A quadcopter that lands upside down must not lie flat, or its rotors can't flip it back. This part props it up. Positions are from the craft's centre, midway between its four motors, at the level of the roof plate's top face, with y toward the tail.

- The highest point is 30 to 45 mm above the plate, near the centre line.
- Two M3 screws at (±14, -26) and one M2 screw at (0, -12) are available.
- The plate's front edge is at y = -29.6, with a camera cover ahead of it. The plate is 35 mm wide there.
- Screw heads, 4 mm across, stand at (±10, -14.3).
- The inverted craft rests on it with about 5 N, from any side, after falls at racing speed.
- It must not break or crack the plate.
- Volume: 1,200 a year.

A rigid fin would snap or pass each blow to the plate, so this one is moulded in TPU, which folds and springs back.

It rises 35.8 mm and leans aft, from the front screws toward the craft's centre. The blade tapers from 7.2 mm thick near the foot to 1.6 mm at the tip. With 5 N sideways at the tip, the thin section 31 mm up is the worst, at about 5 x 4.8 / 12.5 = 1.9 MPa, so it carries the craft without folding.

The foot is 3.5 mm thick and spreads the load over the plate's full front width. Its rear edge stops short of the two screw heads. A narrow tab, 2 mm thick, runs between them to the M2 screw, which keeps the foot from peeling up when the fin is pushed forward.

A tapered pocket from below, 18 mm deep, cores out the thick root so that it cools faster and sinks less. The mould parts in the fin's plane, and a slide forms the underside with its holes.

The part in CadQuery (millimetres):

```python
"""Fin."""

import cadquery as cq

POST_X, POST_Y = 14, 26
M3_CLEAR = 3.2
M2_CLEAR = 2.2
ROOF_FRONT = -29.6
FIN_FOOT_T, FIN_TAB_T, FIN_TAB_W, FIN_SCREW_Y = 3.5, 2, 7, -12
FIN_FOOT = [(17.6, ROOF_FRONT, 3.5), (17.6, -22.5, 3), (13, -18.5, 3), (6, -17, 3), (3.5, -14.6, 1)]
FIN_ROOT = [(3.4, -29.4, -17.6, 9, 4.5), (4.3, -29.1, -16.4, 5.9, 4), (6, -28.6, -15.4, 4.2, 3.5), (9, -27.6, -14.9, 3.6, 3.2)]
FIN_BLADE = [FIN_ROOT[-1], (17, -24.2, -13.4, 3.2, 2.9), (25, -19.3, -10.8, 2.6, 2.3), (31, -14.5, -8.4, 2, 1.8), (34.3, -11.2, -7, 1.5, 1.3), (35.8, -9.2, -6.8, 0.8, 0.6)]
FIN_HOLLOW = [(0, -22.5, 9, 4), (18, -19.8, 3, 1.8)]  # height, y, length and width of the pocket that cores it out


def outline(rows):
    """A sketch with rounded corners from rows of x, y and radius."""
    points = [row[:2] for row in rows]
    shape = cq.Sketch().polygon(points + points[:1])
    for x, y, r in rows:
        shape = shape.reset().vertices(cq.selectors.NearestToPointSelector((x, y, 0))).fillet(r)
    return shape.reset()


def both_sides(half):
    return half + [(-x, *rest) for x, *rest in reversed(half)]


def fin_loft(rows):
    sections = []
    for z, front, rear, half, r in rows:
        rect = cq.Workplane("XY", origin=(0, (front + rear) / 2, z)).rect(2 * half, rear - front)
        face = cq.Face.makeFromWires(rect.val())
        sections.append(face.fillet2D(r, face.Vertices()).outerWire())
    return cq.Workplane(obj=cq.Solid.makeLoft(sections))


def fin_hollow():
    (z0, y0, length0, width0), (z1, y1, length1, width1) = FIN_HOLLOW
    return (
        cq.Workplane("XY", origin=(0, y0, z0))
        .slot2D(length0, width0, 90)
        .workplane(offset=z1 - z0, origin=(0, y1, z0))
        .slot2D(length1, width1, 90)
        .loft()
    )


foot = (
    cq.Workplane("XY")
    .placeSketch(outline(both_sides(FIN_FOOT)))
    .extrude(FIN_FOOT_T)
    .faces(">Z")
    .edges()
    .fillet(0.6)
)
tab = (
    cq.Workplane("XY", origin=(0, FIN_SCREW_Y - FIN_TAB_W / 2, 0))
    .slot2D(2 * FIN_TAB_W, FIN_TAB_W, 90)
    .extrude(FIN_TAB_T)
)
post_holes = (
    cq.Workplane("XY")
    .pushPoints([(-POST_X, -POST_Y), (POST_X, -POST_Y)])
    .circle(M3_CLEAR / 2)
    .extrude(FIN_FOOT_T)
)
tab_hole = cq.Workplane("XY", origin=(0, FIN_SCREW_Y, 0)).circle(M2_CLEAR / 2).extrude(FIN_TAB_T)

result = (
    foot.union(tab)
    .union(fin_loft(FIN_ROOT))
    .union(fin_loft(FIN_BLADE))
    .cut(post_holes)
    .cut(tab_hole)
    .cut(fin_hollow())
)
```
